- Function: turns a starter's rope rotor back and keeps the handle home.
- Datum: rotor axis and recess floor, mm.
- Recess: 36.5 radius, wall 5.3 high; the rotor's disc turns 6.1 above the floor.
- Inner anchor: an arbor of 14 radius with a 78° gap. The gap's rounded end, 0.85 radius, sits at 217° on 13.15 radius.
- Outer anchor: a 10 diameter boss at (−20.5, −39) with a 1.8 slot round it, open to the recess. Beside the boss the opening widens into a pocket for the strip's end, out to x = −32.5 from y = −30.5 to −37.
- Motion: the rotor winds the spring clockwise, seen from the open side, by 4.8 turns per pull.
- Torque: at least 155 N mm with the rope home (5 N at 31 mm), at most 380 N mm with it out (20 N at 19 mm). At least half a turn must remain before it winds solid.
- Life: 10,000 pulls, with some sawdust.
- Quantity: 100,000 a year.

A flat spiral suits a recess only 6.1 mm high. Hardened strip of 0.5 × 5 mm stays 0.3 mm below the recess wall. With 3 m of it, the rate is 206,000 × 5 × 0.5³ / (12 × 3,000) × 2π = 22.5 N mm per turn.

The strip is coiled to 11 turns when free and sits at 18 as fitted. That gives 157 N mm at home, barely above the minimum, and 265 N mm after the pull. The stress is then 6 × 265 / (5 × 0.5²) = 1,270 MPa, which calls for hardened strip. Wound tight it makes about 23.9 turns against 22.8 in use, so roughly one turn remains.

The first half turn hugs the arbor. The inner hook is bent on 2.25 mm, four and a half thicknesses, and the outer one wraps the boss. Both ends are annealed first, since hardened strip would crack there. Blackening and oil hold off rust.

The part in CadQuery (millimetres):

```python
"""Rewind spring, about the rotor axis; z = 0 is the middle of the strip's width, 2.5 above the recess floor."""

import math
import cadquery as cq

WALL = 2.5
RING_R = 39
RECESS_R = RING_R - WALL
ANCHOR = (-20.5, -39)
ANCHOR_R = 5
ARBOR_R = 14
CATCH_AT = 217
STRIP_T = 0.5
STRIP_W = 5
COILS = 18
EYE_R = ARBOR_R + 0.85
COIL_IN = 18.5
COIL_OUT = RECESS_R - 0.7
HOOK_R = 2.25
HOOK_AT = CATCH_AT + 4
CURL, CURL_R = (-29, -34.2), 2.4


def polar(r, angle, centre=(0, 0)):
    return centre[0] + r * math.cos(math.radians(angle)), centre[1] + r * math.sin(math.radians(angle))


def straights(bends):
    """The straights (from, to, heading) that lead from each bend's circle to the next."""
    runs = []
    for (x0, y0, r0), (x1, y1, r1) in zip(bends, bends[1:]):
        lean = math.asin(round((r1 - r0) / math.hypot(x1 - x0, y1 - y0), 9))
        heading = math.degrees(math.atan2(y1 - y0, x1 - x0) - lean)
        runs.append((polar(r0, heading - 90, (x0, y0)), polar(r1, heading - 90, (x1, y1)), heading))
    return runs


def centre_line(runs):
    line = cq.Workplane("XY").moveTo(*runs[0][0])
    for (start, end, _), after in zip(runs, runs[1:] + [None]):
        if math.dist(start, end) > 0.001:
            line = line.lineTo(*end)
        if after:
            line = line.tangentArcPoint(after[0], relative=False)
    return line.wire()


def spring_bends():
    """Inner hook, an eye that hugs the arbor, half turns that widen evenly, outer hook and end curl."""
    hook = polar(EYE_R - HOOK_R, HOOK_AT)
    tip = polar(0.6, HOOK_AT + 110, polar(HOOK_R, HOOK_AT - 160, hook))
    radii = [EYE_R, EYE_R, *[COIL_IN + (COIL_OUT - COIL_IN) * k / (2 * COILS - 2) for k in range(2 * COILS - 1)]]
    coils = [(*polar((a - b) / 2 * (-1) ** k, HOOK_AT), (a + b) / 2) for k, (a, b) in enumerate(zip(radii, radii[1:]))]
    return [(*tip, 0), (*hook, HOOK_R), *coils, (*ANCHOR, -ANCHOR_R - STRIP_T / 2), (*CURL, CURL_R), (CURL[0] - CURL_R, CURL[1] - 0.5, 0)]


runs = straights(spring_bends())
start, _, heading = runs[0]
path = centre_line(runs)

result = (
    cq.Workplane(cq.Plane(origin=(*start, 0), xDir=(0, 0, 1), normal=(*polar(1, heading), 0)))
    .rect(STRIP_W, STRIP_T)
    .sweep(path, transition="transformed")
)
```
